This part carries the frame tube of a pipette and shifts it by 0.5 mm up or down when the instrument is calibrated, one full turn each way. Heights count from the flat plate that it stands on. The tube has an M5 × 0.5 thread from 1.7 to 7.0 mm, and below it a 6 mm shoulder, at 0.5 mm in the middle setting, which must come to a stop at the upper end of the travel. A plastic shelf, 2.25 to 5.25 mm high with an 8.2 mm slot open to the front, takes the tube's downward load of 35 N. An 8 × 1.5 mm rubber ring, squeezed to 1.25 mm against the shelf's underside, holds the setting. The drive is a 12-tooth pinion of module 0.5, standing on the shelf 9 mm from the axis. Yearly need: 5,000.

The shelf has to be gripped from both sides, so the part is a spool. A 10.6 mm foot, 1 mm thick, lies below and a toothed wheel above. The 8 mm neck between them is 4.25 mm long: 3 mm of shelf plus 1.25 mm of squeezed rubber.

The 9 mm centre distance and the 12-tooth pinion call for 24 teeth of module 0.5, on a 12 mm pitch circle. The wheel is 1.75 mm thick and rests on the shelf. It bears on a rim more than 1 mm wide round the slot, so 35 N gives under 2 MPa on the plastic.

The bore is tapped M5 × 0.5, so one turn gives the 0.5 mm. A 6.2 mm recess, 1 mm deep, lets the tube's shoulder in and stops it after 0.5 mm of rise.

Brass C360 cuts cleanly at this fine pitch and runs well on a steel thread. The spool is turned, grooved and tapped in one chucking, which keeps thread and neck concentric. The teeth are then hobbed.

The part in FreeCAD (millimetres):

```python
"""Calibration nut. A spool in the shelf, with a toothed wheel. It carries the frame tube"""

import math
import FreeCAD as App
import Part
from FreeCAD import Vector

DATUM_Z = 187.6
TUBE_D = 6
TAIL_D = 5
TUBE_Z = (111.5, 196.1)
MODULE = 0.5
NUT_TEETH = 24
BACKLASH = 0.06
KEY_T = 1.5
CAL_Z = DATUM_Z + KEY_T
CAL_FOOT_D = 10.6
CAL_FOOT_T = 1
CAL_NECK_D = 8
CAL_SINK_D = TUBE_D + 0.2
CAL_SQUEEZED = 1.25
SHELF_T = 3
SHELF_Z = CAL_Z + CAL_FOOT_T + CAL_SQUEEZED
CAL_L, WHEEL_Z = TUBE_Z[1] - CAL_Z, SHELF_Z + SHELF_T - CAL_Z


def revolved(*outline):
    """A body of revolution about Z from (radius, z) corners."""
    points = [Vector(r, 0, z) for r, z in outline]
    face = Part.Face(Part.makePolygon(points + points[:1]))
    return face.revolve(Vector(0, 0, 0), Vector(0, 0, 1), 360)


def polar(radius, angle):
    return Vector(radius * math.cos(math.radians(angle)), radius * math.sin(math.radians(angle)), 0)


def gear(teeth):
    """Involute teeth, 20 degrees, the first on +X."""
    pitch, angle = MODULE * teeth / 2, math.radians(20)
    radii = (pitch - 1.25 * MODULE, pitch, pitch + MODULE)
    rolls = [math.acos(min(pitch * math.cos(angle) / r, 1)) for r in radii]
    halves = [math.degrees((math.pi * MODULE / 2 - BACKLASH) / (2 * pitch) + math.tan(angle) - angle - math.tan(roll) + roll) for roll in rolls]
    step = 360 / teeth
    edges = []
    for i in range(teeth):
        middle = i * step
        left, right = ([polar(r, middle + side * half) for r, half in zip(radii, halves)] for side in (1, -1))
        following = polar(radii[0], middle + step - halves[0])
        edges += [
            Part.Arc(*right).toShape(),
            Part.makeLine(right[2], left[2]),
            Part.Arc(*reversed(left)).toShape(),
            Part.Arc(left[0], polar(radii[0], middle + step / 2), following).toShape(),
        ]
    return Part.Face(Part.Wire(edges))


sink, foot, neck = CAL_SINK_D / 2, CAL_FOOT_D / 2, CAL_NECK_D / 2
spool = revolved((sink, 0), (foot, 0), (foot, CAL_FOOT_T), (neck, CAL_FOOT_T), (neck, WHEEL_Z), (0, WHEEL_Z), (0, CAL_FOOT_T), (sink, CAL_FOOT_T))
wheel = gear(NUT_TEETH).translated(Vector(0, 0, WHEEL_Z)).extrude(Vector(0, 0, CAL_L - WHEEL_Z))
hole = Part.makeCylinder(TAIL_D / 2, CAL_L + 2, Vector(0, 0, -1))

result = spool.fuse(wheel).cut(hole).removeSplitter()
Part.show(result)
```
